A search robot's battery needs a guide that also carries the electronics above it. Distances run back from the front wall's outer face and up from the floor.

The pack is 284 long, 58 wide and 40 high, and slides in level with that face; the wall is 1.9 thick. Behind the pack sits its plug-in socket, 52 wide and 8 deep, held by two M3 screws at ±8 from the middle, 14 up. Its wires leave straight back at ±20. The door presses the pack on to the socket with 100 N. A 3 mm foam strip above the pack keeps it down.

The electronics tray, about 1 kg, stands on four rubber mounts with M3 studs, 30 and 235 back, ±18 from the middle.

Floor and front wall are weldable aluminium sheet. We make 20 a year.

One bent sheet does three jobs: it guides the pack, holds its socket and carries the tray. It is 1.9 mm 5052, cut by laser, bent and welded to the floor.

The channel is 60 wide and 42 high inside. That gives the pack 1 mm a side and leaves 2 above it, so the 3 mm foam is squeezed by a third.

At the rear a tab bends down from the roof to the floor, its face 292 back: 284 for the pack and 8 for the socket. The tab is only 30 wide, so the wires at ±20 pass on either side. It is welded at its foot. Even without help from the roof, 100 N x 14 mm / 18 mm³ makes 78 MPa there.

The channel's sides stop 6 short of the tab, which frees its bend; the tab is bent first. Holes of 4.2 take clinch nuts for socket and mounts.

The model, in build123d:

```python
"""Battery bay, in the robot's frame: x points forward and z up.

The front wall's outer face lies at x = 32, and the top of the floor at z = 126.9.
"""

from functools import cache
from build123d import *

CLINCH_D = 4.2
BOX_FRONT = 32
BOX_BOTTOM = 125
SHEET = 1.9
BEND_R = 2
FLOOR_Z = BOX_BOTTOM + SHEET
PAD_DEEP = 2
BATTERY = (284, 58, 40)
PACK_SOCKET = (52, 16, 8)
PACK_SOCKET_Z = 14
PACK_SOCKET_SCREWS = (-8, 8)
BAY_W, BAY_H, BAY_STOP_W = BATTERY[1] + 2, BATTERY[2] + PAD_DEEP, 30
BAY_REAR = BOX_FRONT - BATTERY[0] - PACK_SOCKET[2]
BAY_TOP, BAY_SIDES = FLOOR_Z + BAY_H + SHEET, BAY_REAR + 3 * BEND_R
MOUNTS = [(x, y) for x in (-203, 2) for y in (-18, 18)]
DOWN = (Align.CENTER, Align.CENTER, Align.MAX)
TO_FRONT = Plane.YZ


def on(plane, points):
    """Places on a plane, for holes and screws."""
    return [plane.location * Pos(*point) for point in points]


def bent_strip(corners, thickness, radius):
    """The section of a sheet that is bent at each corner, from the corners of its middle line."""
    with BuildSketch() as section:
        with BuildLine():
            FilletPolyline(*corners, radius=radius + thickness / 2)
        trace(line_width=thickness)
    return section.sketch


@cache
def make_battery_bay():
    # A channel over the battery; the tab that carries its socket reaches down to the floor, and is welded there like the sides
    y, z, front = (BAY_W + SHEET) / 2, BAY_TOP - SHEET / 2, BOX_FRONT - SHEET
    stop = BAY_REAR - SHEET / 2
    with BuildPart() as bay:
        extrude(TO_FRONT.offset(front) * bent_strip([(-y, FLOOR_Z), (-y, z), (y, z), (y, FLOOR_Z)], SHEET, BEND_R), front - BAY_SIDES, dir=(-1, 0, 0))
        extrude(Plane.XZ * bent_strip([(stop, FLOOR_Z), (stop, z), (BAY_REAR + 4 * BEND_R, z)], SHEET, BEND_R), BAY_STOP_W / 2, both=True)
        with Locations(MOUNTS):
            Hole(CLINCH_D / 2, 2 * BAY_TOP)
        with Locations(on(TO_FRONT.offset(BAY_REAR), [(y, FLOOR_Z + PACK_SOCKET_Z) for y in PACK_SOCKET_SCREWS])):
            Cylinder(CLINCH_D / 2, SHEET, align=DOWN, mode=Mode.SUBTRACT)
    return bay.part


result = make_battery_bay()
```
